Behind the suction inlet of a robot vacuum, something must gather crumbs and dust that the mouth would miss and lead them to it. Heights are from the floor; the robot drives toward −y at 0.28 m/s.

The inlet is 64 mm wide inside, and its rear wall ends at y −13.8. The part follows a V through (±61, −35.6) and (±36, −13), straight across the middle. Along that line the underside has a groove with its ceiling at z 13, from 0.9 mm ahead of the line to 3.6 behind. A screwed plate closes the groove at z 12, from 0.7 mm behind the line backward; the plate is 3 mm thick.

It must stop crumbs up to 8 mm, yet pass over 3 mm floor strips without holding the robot back or marking the floor. Volume is 50,000 a year.

The part has to stop crumbs but give way to a floor strip, so it is a flexible fin, moulded in TPE in one piece with its foot.

The foot is 1.25 mm thick in a gap of 1 mm, so the plate squeezes it by a fifth along the whole V and no screw has to pass through the rubber. It reaches 3.4 mm behind the line, which puts 2.7 mm of it over the plate.

The fin is 1.4 mm thick at the root and tapers by 1° a side to about 1 mm, so it draws from the tool. The model shows the blade unsqueezed, with its end 1 mm above the floor. Once fitted, the groove's ceiling holds the top of the foot 0.25 mm lower, and the fin, which has no plate under it, moves down as well. It then ends about 0.75 mm above the floor: low enough for crumbs, without constant rubbing. Below the plate 8.25 mm hangs free to bend over a 3 mm strip. The tips stand 122 mm apart and funnel dirt toward the 64 mm mouth.

The model, in OpenSCAD:

```openscad
// Scraper blade. A rubber fin whose foot is squeezed between the plate and the chassis.

$fn = 96;

DRAFT = 1;
BLADE_KNEE = [36, -13];
BLADE_TIP = [61, -35.6];
BLADE_T = 1.4;
BLADE_FOOT = 3.4;
BLADE_Z = 1;
BLADE_BEND = 5;    // radius of the middle line at the knee
PLATE_SEAT = 12;
FOOT_H = 1.25;

function polar(radius, angle, centre = [0, 0]) =
    centre + radius * [cos(angle), sin(angle)];

function bearing(start, end) = atan2(end[1] - start[1], end[0] - start[0]);

function reversed(items) = [for (i = [len(items) - 1 : -1 : 0]) items[i]];

function mirrored(section) = [for (p = section) [-p[0], p[1], p[2]]];

slope = bearing(BLADE_KNEE, BLADE_TIP);
bend_centre = BLADE_KNEE - BLADE_BEND * [tan(-slope / 2), 1];
inset = (PLATE_SEAT - BLADE_Z) * tan(DRAFT);

// The blade's section: shift from the middle line, height, how much longer the band is there.
profile = [
    [-BLADE_T / 2 + inset, BLADE_Z, -inset],
    [BLADE_T / 2 - inset, BLADE_Z, -inset],
    [BLADE_T / 2, PLATE_SEAT, 0],
    [BLADE_FOOT, PLATE_SEAT, 0],
    [BLADE_FOOT, PLATE_SEAT + FOOT_H, 0],
    [-BLADE_T / 2, PLATE_SEAT + FOOT_H, 0],
    [-BLADE_T / 2, PLATE_SEAT, 0]
];
profile_triangles = [[0, 1, 2], [0, 2, 6], [6, 2, 5], [2, 3, 4], [2, 4, 5]];

function knee_section(angle) = [
    for (p = profile)
        let (q = polar(BLADE_BEND + p[0], angle, bend_centre))
        [q[0], q[1], p[1]]
];

function tip_section() = [
    for (p = profile)
        let (q = polar(p[0], slope + 90, polar(p[2], slope, BLADE_TIP)))
        [q[0], q[1], p[1]]
];

// Skins a row of sections that all have the profile's corners.
module skin(sections) {
    n = len(profile);
    last = len(sections) - 1;
    polyhedron(
        points = [for (section = sections) for (p = section) p],
        faces = concat(
            profile_triangles,
            [for (t = profile_triangles) [for (k = reversed(t)) last * n + k]],
            [
                for (i = [0 : last - 1], j = [0 : n - 1])
                    let (
                        k = (j + 1) % n,
                        a = i * n + j,
                        b = i * n + k,
                        c = (i + 1) * n + k,
                        d = (i + 1) * n + j
                    )
                    each [[a, d, c], [a, c, b]]
            ]
        ),
        convexity = 6
    );
}

// A band along the scraper's V, from its left tip to its right one.
module blade() {
    steps = ceil($fn * abs(slope) / 360);
    right = concat(
        [for (i = [0 : steps]) knee_section(90 + slope * i / steps)],
        [tip_section()]
    );
    left = [for (section = reversed(right)) mirrored(section)];
    skin(concat(left, right));
}

blade();
```
